Two steel fingers swing in behind a tote and pull it off the shelf. Each turns in a bearing at the end of a thin aluminium arm; design what holds that bearing. Two a robot, 600 a year.

The finger's axis runs along the arm, 15 mm from its outer face. The arm has two countersunk M4 holes, 20 apart, one 10 above the axis and one 10 below. The bearing is a flanged bronze bush, 14 outside and 20 long, its flange at the motor's end. A 4 x 16 stop pin must stand out 6 mm toward the finger, 11 from the axis on the side away from the arm.

A finger pulls with up to 225 N along the axis, 60 mm off it, on the arm's side. The motor drives it against the pin with 2 N m. The shelf lies 39 below the axis, and the next tote may be 40 from the arm's face.

The bush's 20 mm sets the length along the arm, and the axis distance of 15 makes a 30 x 30 square natural. So it is a slice of 6061 square bar, sawn, reamed and tapped in a jig, then powder coated with all its holes plugged, as the coat would spoil the fits of bush and pin and clog the threads. It stays 24 mm above the shelf and 10 mm inside the room beside the arm.

The pull tries to prise the block off the arm: 225 N acts 45 mm from the arm's face, which is 10 N m. The two M4 screws sit halfway along the block, 10 mm from its edge, so they share about 1,000 N. Their threads are 8 deep.

The pin's hole runs right through, so a worn pin can be driven out. It leaves 2 mm of metal to the bush and 2 mm outside. At a radius of 11 the motor pushes on the pin with 182 N, which bends it to about 90 MPa.

The part in FreeCAD (millimetres):

```python
"""Finger block."""

import FreeCAD as App
import Part
from FreeCAD import Vector

INNER_Y = 220
INNER_T = 5
FINGER_Y = 240
FINGER_PIN_D = 4
FINGER_PIN_R = 11
FINGER_BUSH_D = 12
PITCH = {3: 0.5, 4: 0.7, 5: 0.8, 6: 1, 8: 1.25, 10: 1.5, 12: 1.75}
X = Vector(1, 0, 0)
Z = Vector(0, 0, 1)


def bore(shape, d, start, depth, axis=Z):
    return shape.cut(Part.makeCylinder(d / 2, depth, start, axis))


def tapped(shape, m, mouth, depth, axis):
    """A blind thread from the mouth, with the core hole three pitches deeper."""
    shape = bore(shape, m, mouth, depth, axis)
    return bore(shape, m - PITCH[m], mouth, depth + 3 * PITCH[m], axis)


def finger_mount(thickness):
    """A block on the arm's outer face, round the finger's axis; -x is toward the arm."""
    reach = FINGER_Y - INNER_Y - INNER_T
    mount = Part.makeBox(2 * reach, 30, thickness, Vector(-reach, -15, 0))
    for y in (10, -10):
        mount = tapped(mount, 4, Vector(-reach, y, thickness / 2), 8, X)
    return mount


part = finger_mount(20)
part = bore(part, FINGER_BUSH_D + 2, Vector(0, 0, 0), 20)
part = bore(part, FINGER_PIN_D, Vector(FINGER_PIN_R, 0, 0), 20)

result = part
Part.show(result)
```
